- Datum: front of the panel's face, its lower edge, centreline; mm.
- The tray is the body of a 1U patch panel. It holds two circuit boards and the ends of 16 cables.
- Face, spot welded: rear side 1.5 back; lower flange top 1.5 high, 24 deep. Jig pins of 4 at ±190, 14 back.
- Boards: 16 press-in standoffs, hole 4.2, at ±56.4, ±88.1, ±119.9, ±151.6; 27.3 and 55.3 back. Boards end 65.3 back; their wires leave 16.1 high.
- Cable clamps: M3 at the same eight ± positions, 82 back.
- Cover: rests at 40.65 high, lips 437.6 apart inside; two M3 screws at ±207, 82 back; stops 3.0 back.
- Earth stud M4 at -186, 82 back.
- Cables: up to 7.5 thick, two groups of eight at 15.875 pitch, centred ±104, to be tied.
- Loads: 250 N rearwards and 100 N down on the cables, 150 N blows on the boards.
- Depth limit 110; 20,000 a year.

Boards need a low floor, but cables should arrive level with their terminals at 16.1. So the sheet steps up behind the boards to a shelf with its top at 17. Clamp screws then end inside the panel's height.

It is one stamping of 1.5 mm galvanised steel, 436 wide and 98 deep at the rear edge, powder coated after welding with the shelf, standoffs and stud masked for earthing.

- **Riser.** The 250 N pull acts 18 above the floor: 4,500 N mm on 161 mm³ is 28 MPa. The hanging 100 N adds about 17.
- **Tie fingers.** Notches leave a T behind each port, 8 wide at the neck and 12.5 at the head, so a tie can't slip off.
- **Collars.** Drawn 1.3 below the sheet, they give M3 screws 2.8 of thread instead of 1.5.
- **Walls.** They carry the cover, then slope down beside the shelf. At the front, each turns in as a 16 wide tab that is welded to the face and stops the cover.

The part in FreeCAD (millimetres):

```python
"""Tray."""

import math

import FreeCAD as App
import Part
from FreeCAD import Vector

FACE_H = 43.65
FACE_T = 1.5
JIG_D, JIG_HOLES = 4, [(-190, 14), (190, 14)]  # the welding jig's pins pass through flange and tray
BANK_X = 104
TRAY_W, TRAY_T, TRAY_D = 436, 1.5, 98
TRAY_Y = FACE_T + 2 * TRAY_T  # front edge of floor and walls
RISER_Y, SHELF_Z = 70, 17
TAIL_Y, TAIL_Z, TAIL_TIP = 76, 34, 2.5  # the walls slope down beside the shelf
TAB_W, TAB_Z = 16, (8, 37)  # weld tabs behind the face
TIE_STEM, TIE_HEAD, TIE_NECK, TIE_BAR = 8, 12.5, 4, 3  # T fingers for cable ties
SHELF_Y, COLLAR_D, COLLAR_H = 82, 3, 1.3  # row of collars tapped M3
EARTH_X = -186
STUD_D = 4
STANDOFF_D = 4.2
COVER_T = 1
COVER_D = 75
DIMPLE_H = 0.5
COVER_Z = FACE_H - FACE_T - DIMPLE_H
WALL_Z = COVER_Z - COVER_T
BACK_W = 430
FOOT_W = 16
FOOT_X = (BACK_W - FOOT_W) / 2
JACK_Y = 0.3
PORTS, PITCH = 8, 15.875
PORT_XS = [(i - (PORTS - 1) / 2) * PITCH for i in range(PORTS)]
BOARD_SCREWS = [(i * PITCH, y) for i in (-3, -1, 1, 3) for y in (27, 55)]  # one beside each punch-down block
BANKS = (-BANK_X, BANK_X)
STANDOFFS = [(bank + x, JACK_Y + y) for bank in BANKS for x, y in BOARD_SCREWS]
CLAMP_XS = [bank + x + PITCH / 2 for bank in BANKS for x in PORT_XS[::2]]
NOTCH_XS = [bank + (i - PORTS / 2) * PITCH for bank in BANKS for i in range(PORTS + 1)]
COLLAR_XS = [*CLAMP_XS, -FOOT_X, FOOT_X]
FLOOR_END, SHELF_W = RISER_Y - TRAY_T, TRAY_W - 4 * TRAY_T
ROOT_Z, UNDER_SHELF = FACE_T + 2 * TRAY_T, SHELF_Z - TRAY_T
WALL = [(FLOOR_END, ROOT_Z), (TAIL_Y, UNDER_SHELF, 3), (TRAY_D, UNDER_SHELF, 1.5), (TRAY_D, UNDER_SHELF + TAIL_TIP, 1.5),
        (TAIL_Y, TAIL_Z, 3), (COVER_D - 2 * COVER_T, WALL_Z, 1.5), (TRAY_Y, WALL_Z), (TRAY_Y, ROOT_Z)]
NOTCH = [((PITCH - TIE_STEM) / 2, TRAY_D - TIE_BAR - TIE_NECK, 1), ((PITCH - TIE_STEM) / 2, TRAY_D - TIE_BAR, 1),
         ((PITCH - TIE_HEAD) / 2, TRAY_D - TIE_BAR, 1), ((PITCH - TIE_HEAD) / 2, TRAY_D, 1), (PITCH / 4, TRAY_D), (PITCH / 4, TRAY_D + 2)]
XZ = App.Rotation(Vector(1, 0, 0), 90)  # extrusions run to -y
YZ = App.Rotation(Vector(1, 1, 1), 120)  # extrusions run to +x


def mirrored(half):
    """A whole outline from its right half."""
    return [*half, *[(-x, *rest) for x, *rest in reversed(half)]]


def rounded(points):
    """A polygon whose corners take their radii."""
    corners = [Vector(p[0], p[1], 0) for p in points]
    edges, ends = [], []
    for i, corner in enumerate(corners):
        if len(points[i]) == 2:
            ends.append((corner, corner))
            continue
        radius = points[i][2]
        back = (corners[i - 1] - corner).normalize()
        ahead = (corners[(i + 1) % len(corners)] - corner).normalize()
        angle = back.getAngle(ahead) / 2
        setback = radius / math.tan(angle)
        start, end = corner + back * setback, corner + ahead * setback
        middle = corner + (back + ahead).normalize() * (radius / math.sin(angle) - radius)
        edges.append(Part.Arc(start, middle, end).toShape())
        ends.append((start, end))
    for i in range(len(ends)):
        edges.append(Part.LineSegment(ends[i - 1][1], ends[i][0]).toShape())
    return Part.Face(Part.Wire(Part.sortEdges(edges)[0]))


def folded(start, end, t):
    """Section of a sheet that runs right from start and folds up along the tray's right side to end."""
    right = TRAY_W / 2
    return rounded([(start, FACE_T), (right, FACE_T, 2 * t), (right, end),
                    (right - t, end), (right - t, FACE_T + t, t), (start, FACE_T + t)])


def extruded(face, length, origin, rotation=App.Rotation()):
    """A prism on a section that is drawn in the plane at origin."""
    prism = face.extrude(Vector(0, 0, length))
    prism.Placement = App.Placement(origin, rotation)
    return prism


def cylinders(points, diameter, z, height):
    """Upright cylinders that stand at z."""
    return [Part.makeCylinder(diameter / 2, height, Vector(x, y, z)) for x, y in points]


t = TRAY_T

# the right wall's root
root = extruded(folded(0, TAB_Z[0], t), FLOOR_END - TRAY_Y, Vector(0, FLOOR_END, 0), XZ)
wall = extruded(rounded(WALL), t, Vector(TRAY_W / 2 - t, 0, 0), YZ)
tab = extruded(folded(TRAY_W / 2 - TAB_W, TRAY_Y + t, t), TAB_Z[1] - TAB_Z[0], Vector(0, 0, TAB_Z[0]))
half = root.multiFuse([wall, tab]).removeSplitter()
tray = half.fuse(half.mirror(Vector(0, 0, 0), Vector(1, 0, 0))).removeSplitter()

# riser and cable shelf
riser = rounded([
    (FLOOR_END - t, FACE_T), (RISER_Y + t, FACE_T, 2 * t), (RISER_Y + t, UNDER_SHELF, t), (TRAY_D, UNDER_SHELF),
    (TRAY_D, SHELF_Z), (RISER_Y, SHELF_Z, 2 * t), (RISER_Y, FACE_T + t, t), (FLOOR_END - t, FACE_T + t),
])
tray = tray.fuse(extruded(riser, SHELF_W, Vector(-SHELF_W / 2, 0, 0), YZ)).removeSplitter()

# notches that leave a T finger for each port
notch = rounded(mirrored(NOTCH))
tray = tray.cut([extruded(notch, t, Vector(x, 0, UNDER_SHELF)) for x in NOTCH_XS])

collars = [(x, SHELF_Y) for x in COLLAR_XS]
tray = tray.multiFuse(cylinders(collars, COLLAR_D + t, UNDER_SHELF - COLLAR_H, t + COLLAR_H)).removeSplitter()
holes = cylinders(collars, COLLAR_D, UNDER_SHELF - COLLAR_H, t + COLLAR_H)

holes += cylinders([(EARTH_X, SHELF_Y)], STUD_D, UNDER_SHELF, t)

holes += cylinders(STANDOFFS, STANDOFF_D, FACE_T, t)
holes += cylinders(JIG_HOLES, JIG_D, FACE_T, t)
tray = tray.cut(holes)

result = tray.removeSplitter()
Part.show(result)
```
